In a small robot gripper that picks up kitchen tools, this piece carries a soft gripping pad, which reaches 37 mm beyond the knuckle that moves it and is bonded to a flat face 5.5 mm from the gripper's middle plane. With x = 0 on the knuckle's end face and y = 0 on that plane, the 19 mm thick knuckle offers a pocket 7.5 mm deep, from y = 12 to 25 and 8 mm thick, crossed at x = -4 by two 2.2 x 13 mm tapping screws at y = 15 and 22. The tip presses with up to 25 N, it should get between tools that lie close together, and two are needed a year, one on each side of the gripper.

The finger is a short cantilever: deep at the root, thin at the tip. I print it in PA12, since two pieces pay for no mould.

A tongue 7.6 mm thick and 12.4 deep enters the pocket with 0.2 to 0.4 mm of play on each face, and the screws cut their own threads in 1.75 mm pilot holes. The tongue is the weakest place. At the screws 25 N acts on a 41 mm lever, 1,025 N mm; with both holes taken off, the section modulus is 141 mm³, so the stress is 7 N/mm², low for PA12.

Beyond the knuckle the body is 15 mm thick and 34 long, which leaves 3 mm for the pad to cover the tip. It tapers from 17.5 mm deep to 2 mm, so the gripper can slip between tools. A recess 3 mm deep in each side leaves a 9 mm web.

The shape is symmetrical about its mid-thickness, so the same piece, turned over, serves the other side.

CAD program (FreeCAD, mm):

```python
"""Finger. The knuckle's end face, the brief's x = 0, lies at x = 71 here; y is as in the brief, and z = 0 is the finger's mid-thickness."""

import FreeCAD as App
import Part
from FreeCAD import Vector

FAR = 200  # reach of a cut that runs right through
PILOT = {2.2: 1.75, 2.9: 2.3, 3.5: 2.8}  # pilot hole of each tapping screw
LINK_T = 8
FINGER_X, FINGER_TIP, FINGER_T, PAD_GAP, PAD_T = 71, 108, 15, 4, 3.5
FINGER_SCREWS = [(67, 15), (67, 22)]


def block(x, y, z):
    """A box between two values of each of x, y and z."""
    return Part.makeBox(x[1] - x[0], y[1] - y[0], z[1] - z[0], Vector(x[0], y[0], z[0]))


def both(size):
    return -size / 2, size / 2


def prism(points, z, r=0):
    """A polygon extruded between two values of z, with its corners rounded by r."""
    corners = [Vector(x, y, z[0]) for x, y in points]
    face = Part.Face(Part.makePolygon(corners + corners[:1]))
    solid = face.extrude(Vector(0, 0, z[1] - z[0]))
    if r:
        upright = [e for e in solid.Edges if e.BoundBox.ZLength > (z[1] - z[0]) / 2]
        solid = solid.makeFillet(r, upright)
    return solid


FINGER_FACE = PAD_GAP / 2 + PAD_T
FINGER_LINE = [(FINGER_X, FINGER_FACE), (FINGER_TIP - 3, FINGER_FACE), (FINGER_TIP - 3, FINGER_FACE + 2), (FINGER_X + 1.5, 23), (FINGER_X, 23)]


def make_finger():
    finger = prism(FINGER_LINE, both(FINGER_T))
    finger = finger.fuse(block((63.9, FINGER_X), (12.3, 24.7), both(LINK_T - 0.4))).removeSplitter()
    for z in (-FINGER_T / 2, FINGER_T / 2 - 3):  # sunk sides
        finger = finger.cut(prism([(74, 8), (97, 8), (74, 19)], (z, z + 3), 0.8))
    for x, y in FINGER_SCREWS:
        finger = finger.cut(Part.makeCylinder(PILOT[2.2] / 2, FAR, Vector(x, y, -FAR / 2)))
    return finger


result = make_finger()
Part.show(result)
```
